Roof rail of a glazed printer cabinet; it spans 392 mm between two corner pieces.

- Datum: middle of the upper outer edge; x to the rear, "in" toward the chamber.
- Corner pieces: a spigot enters each end by 35 mm, 19.6 high and 26.6 wide, from 4.2 below the top and 28.2 in; each has an M3 insert at x = ±168, 14 down, facing inward.
- Side window below: 5 mm pane with 2 mm of seal on each face, middle 11.5 in, sunk 6 into the underside.
- Roof beam: its end lies on the inner side, 58 in; M6 screws from outside at x = 150 and 181, 14 down.
- Roof tab on top: M3 at x = 118 and 138, 24 in.
- Guard switch on the inner side: M3 at x = -142 and -118, 22 down.
- Hood seal on the inner side: a lip seal glued on 8.5 to 14 down, from the front end to x = 102; it crosses the front spigot's screw.
- Light strip, 10 x 300, glued underneath, its middle 34 in.
- Worst load: half of a 42 kg machine lifted at mid-span, 206 N.
- Yearly need 50; five other frame members that meet the same windows and spigots bring it to 300 lengths.

Groove and end sockets are one constant section, shared by 300 lengths a year, so the rail is sawn from an extrusion in 6063-T6, 28 high and 58 wide. A jig places the holes, and powder coating finishes it.

- The groove, 9 x 6 mm, faces down over the pane.
- A cell of 20 x 27 mm receives the spigots. Their screws are countersunk in the inner wall, so that face stays flat.
- A web 8 mm thick, its middle 24 in, gives the tab's screws 7 mm of thread.
- The switch's screws need little hold, so they thread into the 3 mm inner wall.
- The M6 holes pass right through and clamp the rail to the roof beam. The one at x = 181 also pins the spigot.
- Lifting gives 206 × 392 / 4 = 20 N m on about 5,400 mm³, or 4 MPa. The groove and the screws set the section, not strength.

CAD program (build123d, mm):

```python
"""Near top rail."""

from build123d import *

X, Y, Z = Vector(1, 0, 0), Vector(0, 1, 0), Vector(0, 0, 1)
NEAR = -1
BOTH = (-1, 1)
CUT = Mode.SUBTRACT
PITCH = {2.5: 0.45, 3: 0.5, 4: 0.7, 5: 0.8, 6: 1.0}  # metric coarse
CLEAR = {2.5: 2.9, 3: 3.4, 4: 4.5, 5: 5.5, 6: 6.6}
LENGTH, WIDTH, TOP = 650, 550, 580
SHOULDER_R, BAND, FRAME_D = 129, 28, 58
ARC_X = LENGTH / 2 - SHOULDER_R
GROOVE, GROOVE_DEPTH = (7, 16), 6  # the window's groove, from the outside face
FRAME_WEB, FRAME_CELL = 24, ((4, 24), (28, 55))  # the solid web that takes screws, and the cell for the spigots
SPIGOT_SCREW = 28
BEAM_SCREW = 15  # from the rail's end
ROOF_SCREWS_X = (150, ARC_X - BEAM_SCREW)
SWITCH_PITCH = 24
HOOD_SWITCH_X = -130
HOOD_SWITCH_Z = 558
TAB_AT = (92, -WIDTH / 2 + FRAME_WEB)
TAB_SCREWS = (26, 46)


def oblong(us, vs, r=0):
    return [(us[0], vs[0], r), (us[1], vs[0], r), (us[1], vs[1], r), (us[0], vs[1], r)]


def span(width, middle=0):
    return middle - width / 2, middle + width / 2


def rounded(points):
    """A face from corner points; a third number rounds that corner."""
    with BuildSketch() as sketch:
        Polygon(*[p[:2] for p in points], align=None)
        for u, v, r in (p for p in points if len(p) > 2 and p[2]):
            fillet(sketch.vertices().sort_by_distance((u, v, 0))[0], r)
    return sketch.sketch


def section(plane, outline, *voids):
    with BuildSketch(plane) as sketch:
        add(rounded(outline))
        for void in voids:
            add(rounded(void), mode=CUT)
    return sketch.sketch


def prism(axis, ends, outline, *voids, mode=Mode.ADD):
    """Extrudes along X an outline in (y, z), along Y one in (x, z), along Z one in (x, y)."""
    plane = Plane.YZ if axis is X else Plane.XZ if axis is Y else Plane.XY
    start = Plane(axis * min(ends), plane.x_dir, plane.z_dir)
    extrude(section(start, outline, *voids), abs(ends[1] - ends[0]), dir=axis, mode=mode)


def boss(points, way, d, length, mode=Mode.ADD):
    with Locations(*[Plane(p, z_dir=way) for p in points]):
        Cylinder(d / 2, length, align=(Align.CENTER, Align.CENTER, Align.MIN), mode=mode)


def cone(points, way, d0, d1, length, mode=CUT):
    with Locations(*[Plane(p, z_dir=way) for p in points]):
        Cone(d0 / 2, d1 / 2, length, align=(Align.CENTER, Align.CENTER, Align.MIN), mode=mode)


def drill(points, way, d, depth):
    boss(points, way, d, depth, CUT)


def blind(points, way, d, depth):
    """A hole that ends in the point of a 118 degree drill."""
    drill(points, way, d, depth)
    cone([Vector(p) + way * depth for p in points], way, d, 0, 0.3 * d)


def tap(points, way, size, depth):
    """A blind thread, with its core hole three pitches deeper."""
    blind(points, way, size - PITCH[size], depth + 3 * PITCH[size])
    drill(points, way, size, depth)


def countersink(points, way, size, length):
    """For ISO 10642."""
    drill(points, way, CLEAR[size], length)
    cone(points, way, 2.24 * size, CLEAR[size], (2.24 * size - CLEAR[size]) / 2)


def frame_profile(across, deep):
    """The side frame's extrusion, from its outer corner; the signs say which way it lies."""
    g, (cell_a, cell_d) = BAND - GROOVE_DEPTH, FRAME_CELL
    outline = [(0, 0, 1), (BAND, 0, 1), (BAND, GROOVE[0]), (g, GROOVE[0]), (g, GROOVE[1]), (BAND, GROOVE[1]), (BAND, FRAME_D, 1), (0, FRAME_D, 1)]
    return [[(across * a, deep * d, *r) for a, d, *r in loop] for loop in (outline, oblong((4, g - 3), (3, FRAME_WEB - 4), 1), oblong(cell_a, cell_d, 1))]


side = NEAR

with BuildPart() as part:
    prism(X, (-ARC_X, ARC_X), *[[(d, a, *r) for a, d, *r in loop] for loop in frame_profile(-1, -side)])
    drill([(x, 0, -BAND / 2) for x in ROOF_SCREWS_X], Y * -side, CLEAR[6], FRAME_D)
    countersink([(e * (ARC_X - SPIGOT_SCREW), -side * FRAME_D, -BAND / 2) for e in BOTH], Y * side, 3, 4)
    if side == NEAR:
        tap([(TAB_AT[0] + x, FRAME_WEB, 0) for x in TAB_SCREWS], -Z, 3, 7)
        drill([(x, FRAME_D, HOOD_SWITCH_Z - TOP) for x in span(SWITCH_PITCH, HOOD_SWITCH_X)], -Y, 3, 4)

result = part.part
```
